Fix a drone's motor to the end of its carbon arm, a 50 mm tube that stops 45 mm short of the rotor axis. Measured from where the two axes cross, the motor's base lies 32 mm above, on four M5 screws on a 70 mm circle, two of them on the arm's line; a shaft nut 28 mm over its corners turns in the middle. Round the nut, a loose ring of 30 mm bore and 35 mm outside keeps the motor's lower bearing in. It must rest on the mount, and where a motor hangs under its arm, it brings the whole thrust. A controller 71 mm wide sits at the same height, with M4 screws 84 and 98 mm back and 40.5 mm to each side, and its leads drop into the tube 89 mm back. Below the motor, a guard 42 mm wide lies along the arm on two M3 screws, one 26 mm beyond the rotor axis and 16 mm to the left, seen from the hub, the other as far back and to the right. Thrust peaks at 589 N, and uneven lift in forward flight adds about 25 N m, reversing every turn. 480 a year.

One milled piece of 6061 does three jobs: clamp, motor plate and controller seat.

The clamp is a 58 mm ring, 59 mm deep over the tube. It is slit below, and three M5 screws pinch it; two M3 screws at the sides set the tube's angle.

The motor plate is 8 mm thick, with a 30 mm hole that clears the turning nut and leaves a rim under the bearing's ring, so it must not be opened out. Alone it would flex where it leaves the clamp, so two ribs run from the clamp's walls past the motor's axis. They are 7 mm wide and, with the plate, 27 mm high at the root. The 25 N m puts 490 N on each, and over 42 mm that is about 24 MPa, before any notch effect at the root. Because the load reverses, the ribs are blended with radii of 6 to 30 mm. They start 22 mm from the centre line and leave the guard 1 mm each side.

Two wings carry the controller, and a 22 x 26 mm window between them lets the leads through.

The model, in FreeCAD:

```python
"""Motor mount."""

import math
import FreeCAD as App
import Part
from FreeCAD import Vector

tube_d, tube_bore = 50, 46
lead = 0.5  # lead-in chamfers
mill_r = 5  # inside corners
slit_w = 2
locator_d = 3
spot_d = 6.5
spot_depth = 0.4
mount_from, mount_to, mount_seat, mount_ring, mount_top, mount_t = -104, -42, -45, 58, 32, 8
mount_keel, mount_pinch_xs, mount_pinch_z, mount_wing = (18, -42), (-95, -75, -55), -36, (46, -77)
mount_reach, mount_lobe, mount_waist = 45, 8, -22
mount_rib_y, mount_rib_z, mount_rib_toe, mount_rib_blends = 22, 5, 16, (6, 30, 10)  # blends: at the root, at the toe, and in plan
mount_window, mount_hole, motor_pcd = (-89, 22, 26), 30, 70
mount_locator_x = -62
guard_screw = (26, 16)
esc_screw_xs = (-98, -84)
esc_screw_y = 40.5
clear = {3: 3.4, 4: 4.5, 5: 5.5, 6: 6.6, 12: 13}
X, Y, Z = Vector(1, 0, 0), Vector(0, 1, 0), Vector(0, 0, 1)
SIDES = (1, -1)


def polar(r, angle):
    return r * math.cos(math.radians(angle)), r * math.sin(math.radians(angle))


def hole(at, way, d, depth):
    return Part.makeCylinder(d / 2, depth, at, way)


def locator_hole(at, way, wall):
    """Spot face and thread for a screw that pins a tube in its socket."""
    return [hole(at, way, spot_d, spot_depth), hole(at, way, locator_d, wall + 1)]


def rounded(*corners, at=Vector(0, 0, 0), across=X, up=Y):
    """A polygon whose corners are (u, v) or (u, v, radius)."""
    points = [at + across * c[0] + up * c[1] for c in corners]
    bends = []
    for i, (p, c) in enumerate(zip(points, corners)):
        if len(c) > 2:
            r = c[2]
            a = (points[i - 1] - p).normalize()
            b = (points[(i + 1) % len(points)] - p).normalize()
            half = a.getAngle(b) / 2
            reach = r / math.tan(half)
            middle = p + (a + b).normalize() * (r / math.sin(half) - r)
            bends.append((p + a * reach, middle, p + b * reach))
        else:
            bends.append((p, None, p))
    edges = []
    for (start, middle, end), following in zip(bends, bends[1:] + bends[:1]):
        if middle is not None:
            edges.append(Part.Arc(start, middle, end).toShape())
        edges.append(Part.LineSegment(end, following[0]).toShape())
    return Part.Face(Part.Wire(edges))


def mirrored(*corners):
    """These corners, and their images across u = 0 in reverse."""
    return (*corners, *((-c[0], *c[1:]) for c in reversed(corners)))


quarters = (0, 90, 180, 270)
motor_bolt_spots = [polar(motor_pcd / 2, a) for a in quarters]
guard_screw_spots = [(s * guard_screw[0], s * guard_screw[1]) for s in SIDES]
esc_screw_spots = [(x, s * esc_screw_y) for x in esc_screw_xs for s in SIDES]

ring, under, (keel, foot), (wing, wing_end) = mount_ring / 2, mount_top - mount_t, mount_keel, mount_wing
start = X * mount_from

profile = mirrored((ring, 10), (ring, under, 7), (wing, under), (wing, mount_top))
plan = mirrored((60, mount_from), (60, wing_end), (ring, wing_end, 7), (ring, wing_end + 10))
wings = rounded(*profile, at=start, across=Y, up=Z).extrude(X * 40)
wings = wings.common(rounded(*((x, y, *r) for y, x, *r in plan)).extrude(Z * mount_top))

root, toe, inside = mount_rib_blends
back, tip = mount_to - 1, mount_rib_toe + 6
side = ((back, 0), (mount_to, 0), (mount_to, mount_rib_z, root), (mount_rib_toe, under, toe), (tip, under), (tip, under + 1), (back, under + 1))
plan = ((back, 0), (mount_to, 0), (mount_to, mount_rib_y, inside), (tip, mount_rib_y), (tip, ring), (back, ring))
rib = rounded(*side, up=Z).extrude(Y * ring)
rib = rib.common(rounded(*plan).extrude(Z * mount_top))

length = mount_to - mount_from
corners = [Vector(mount_from, y, z) for y, z in ((ring, 0), (ring, mount_top), (-ring, mount_top), (-ring, 0))]
section = [Part.LineSegment(a, b).toShape() for a, b in zip(corners, corners[1:])]
section.append(Part.Arc(corners[-1], Vector(mount_from, 0, -ring), corners[0]).toShape())
mount = Part.Face(Part.Wire(section)).extrude(X * length)
keel_profile = mirrored((keel / 2, foot, 2), (keel / 2, 0))
mount = mount.fuse(rounded(*keel_profile, at=start, across=Y, up=Z).extrude(X * length)).removeSplitter()
keel_roots = [
    e for e in mount.Edges
    if abs(e.Length - length) < 1e-4
    and abs(abs(e.CenterOfMass.y) - keel / 2) < 1e-4
    and -ring < e.CenterOfMass.z < -1
]
mount = mount.makeFillet(7, keel_roots)

plate = mirrored((ring, mount_to), (ring, mount_waist, 15), (mount_reach, -mount_lobe, 8), (mount_reach, mount_lobe, 8), (mount_lobe, mount_reach, 8))
plate = rounded(*((x, y, *r) for y, x, *r in plate), at=Z * under).extrude(Z * mount_t)
for part in (plate, wings, rib, rib.mirror(Vector(0, 0, 0), Y)):
    mount = mount.fuse(part).removeSplitter()

window_x, window_l, window_w = mount_window
window = [(window_x + u * window_l / 2, v * window_w / 2, mill_r) for u, v in ((-1, -1), (1, -1), (1, 1), (-1, 1))]
cuts = [
    hole(start, X, tube_d, mount_seat - mount_from),
    Part.makeCone(tube_d / 2 + lead, tube_d / 2, lead, start, X),
    hole(start, X, tube_bore, mount_to + inside - mount_from),
    Part.makeBox(length, slit_w, -foot, Vector(mount_from, -slit_w / 2, foot)),
    rounded(*window).extrude(Z * mount_top),
    hole(Z * under, Z, mount_hole, mount_t),
]
for x, y in motor_bolt_spots:
    cuts.append(hole(Vector(x, y, under), Z, clear[5], mount_t))
for x, y in esc_screw_spots:
    cuts.append(hole(Vector(x, y, mount_top), -Z, 4, mount_t + 2))
for x, y in guard_screw_spots:
    cuts.append(hole(Vector(x, y, under), Z, 3, mount_t))
for x in mount_pinch_xs:
    cuts.append(hole(Vector(x, keel / 2, mount_pinch_z), Y, 9.5, keel))
    cuts.append(hole(Vector(x, 0, mount_pinch_z), Y, clear[5], keel))
    cuts.append(hole(Vector(x, 0, mount_pinch_z), -Y, 5, keel))
for s in SIDES:
    cuts += locator_hole(Vector(mount_locator_x, s * ring, 0), Y * -s, ring - tube_d / 2)
for tool in cuts:
    mount = mount.cut(tool)

result = mount.removeSplitter()
Part.show(result)
```
